- Joins the electrodes at one end of a wound silicone actuator to a copper lead, and holds that end to a flat, stiff cap.
- Datum: the roll's axis, x and y across its end. The end face is a spiral whose outline is two half circles: radius 2.81 about (0.10, 0.05) on the +x side, and radius 2.62 about (-0.27, -0.13) on the -x side. Straights 0.37 mm long join them, with a 0.37 mm step at the seam.
- The roll's hollow core is roughly 2 to 2.5 mm across.
- The lead is copper, up to 0.1 mm thick over its enamel. It starts 1.3 mm from the axis and runs outward, bare for its first 1 mm.
- The other pole's electrodes stop 0.3 mm short of this face.
- The two poles are up to 1925 V apart. Once the joint is made, a bead of insulating silicone is run round the corner between cap and roll; it covers the joint's outer edge and the first 0.3 mm of the roll.
- The roll is very soft, stretches 0.5 mm at 330 Hz and pushes and pulls with up to 0.56 N.
- Bare copper must not corrode.
- 80 a year.

Every winding has to be reached, so the piece takes the roll's own outline, seam step included, and covers the end face right to its edge. A 2 mm hole leaves the hollow core open, where there is nothing to join. The lead starts 0.3 mm outside that hole, and its bare length ends at 2.3 mm, still under the film, whose edge is nowhere nearer than about 2.5 mm.

Conductive silicone adhesive film makes the joint and the bond in one piece, and it gives with the soft roll. It must be a neutral-curing grade, because an acid one would attack the copper.

It is 0.1 mm thick, as thick as the larger lead, which is pressed into it. The other pole lies 0.3 mm back inside the roll. The film's outer edge is bare as cut and can be live at 1925 V, so the roll must not be powered before the silicone bead covers that edge and has cured. The film is laser cut, which follows the stepped outline without a die.

The model, in CadQuery:

```python
"""End contact. Conductive silicone that joins every second electrode to a lead, and bonds the roll to a cap."""

import cadquery as cq

ROLL_D = 5.8
ELECTRODES, DIELECTRIC, SKIN = 10, 0.036, 0.018  # 53 V a micron; a skin lies on each face of the strip
STACK, HALF_TURNS = round((ELECTRODES - 1) * DIELECTRIC + 2 * SKIN, 3), 9
WIND = STACK + 0.01  # from one turn to the next; the turns cling to each other, and the last is sealed with silicone
ROLL_FLAT = WIND  # a short straight leads into each half turn
ROLL_RADII = [(ROLL_D - ROLL_FLAT + WIND / 2) / 2 - STACK - WIND / 2 * k for k in reversed(range(HALF_TURNS))]  # inside
TURN_CENTRE = cq.Vector(ROLL_FLAT / 2, WIND / 4)  # of every second half turn; the others' lies opposite
ROLL_CENTRE = TURN_CENTRE.normalized() * (WIND / 4)  # of the circle round the last two
CONTACT_T, CONTACT_BORE = 0.1, 2.0


def roll_footprint():
    """All that the last two half turns enclose."""
    left, right = TURN_CENTRE * -1 - ROLL_CENTRE, TURN_CENTRE - ROLL_CENTRE
    left_r, right_r = [radius + STACK for radius in ROLL_RADII[-2:]]
    return (
        cq.Workplane("XY")
        .moveTo(right.x, right.y - right_r)
        .threePointArc((right.x + right_r, right.y), (right.x, right.y + right_r))
        .lineTo(right.x, left.y + left_r)
        .lineTo(left.x, left.y + left_r)
        .threePointArc((left.x - left_r, left.y), (left.x, left.y - left_r))
        .close()
    )


result = roll_footprint().moveTo(0, 0).circle(CONTACT_BORE / 2).extrude(CONTACT_T)
```
